Top deck of an indoor rover: it closes the tray, carries experiments and serves as the handle.

From the deck's centre, x forward, mm:
- The tray's walls are 2 thick, with outer faces through (±123, ±30), (±102, ±75), (±60, ±75) and (±44, ±56). Their rim is flat.
- Lid screws: M6 at (±87, ±63), into nuts level with the rim.
- Experiment plates: M5 screws at (±28, ±36).
- Tabs: eight of PVC, 15 × 6 × 2, are cemented on top at (100, ±58), (85, ±32), (-100, ±58) and (-97, ±32). Each pair has a 4 mm hole between its tabs, at (±95, ±45).
- Pilot holes: 3 mm at (0, ±14).
- Load: 0.5 kg, normally at the centre. The loaded rover, 1.6 kg, is lifted by the deck.
- A Wi-Fi antenna works directly underneath.
- The battery's straps, behind the centre, come within 1.8 mm of the deck's underside.
- The deck comes off for most repairs.

100 a year, with no budget for a mould.

The antenna rules out metal, and the missing mould budget rules out a formed cover. A flat sheet does the job: 2 mm rigid PVC, routed to the tray's outline with all its holes in one setting.

At the centre the deck spans 108 mm between the walls. If an 88 mm wide strip alone carries 5 N in its middle, it sags 5 × 108³/(48 × 3,000 × 59) = 0.7 mm. Over the wider ends a concentrated load could sag it about 2 mm, onto the battery straps, so loads there should be spread.

The four screw holes are 6.6, which gives M6 some play to find its nuts. The plate's holes are 6 for M5. Four 4 mm holes at (±95, ±45) and two of 3 mm at (0, ±14) complete the pattern.

The outline is symmetrical both ways, and so are the holes, so the deck fits either way round after a repair. The tabs aren't symmetrical, but they lie on top, clear of the tray.

The model, in FreeCAD:

```python
"""Lid."""

import FreeCAD as App
import Part
from FreeCAD import Vector

SHEET = 2
END = (123, 30)  # corners of one quarter of the outline, from the nose round to the waist
LOBE_END = (102, 75)
LOBE_START = (60, 75)
WAIST = (44, 56)
LID_SCREW_AT = (87, 63)
ACCESSORY_AT, ACCESSORY_HOLE = (28, 36), 6
PILOT_Y, PILOT_HOLE = 14, 3
TAB_HOLE_AT, TAB_HOLE = (95, 45), 4
M6_CLEAR = 6.6
HALF = [END, LOBE_END, LOBE_START, WAIST, *[(-x, y) for x, y in (WAIST, LOBE_START, LOBE_END, END)]]
OUTLINE = HALF + [(-x, -y) for x, y in HALF]


def four(at):
    """A place and its three mirror images."""
    return [(i * at[0], j * at[1]) for i in (1, -1) for j in (1, -1)]


def holes(places, diameter):
    """Cylinders through the sheet, one at each place."""
    return [Part.makeCylinder(diameter / 2, SHEET + 2, Vector(x, y, -1)) for x, y in places]


outline = Part.makePolygon([Vector(x, y, 0) for x, y in OUTLINE + OUTLINE[:1]])
lid = Part.Face(outline).extrude(Vector(0, 0, SHEET))
lid = lid.cut(
    holes(four(LID_SCREW_AT), M6_CLEAR)
    + holes(four(ACCESSORY_AT), ACCESSORY_HOLE)
    + holes(four(TAB_HOLE_AT), TAB_HOLE)
    + holes([(0, PILOT_Y), (0, -PILOT_Y)], PILOT_HOLE)
)

result = lid
Part.show(result)
```
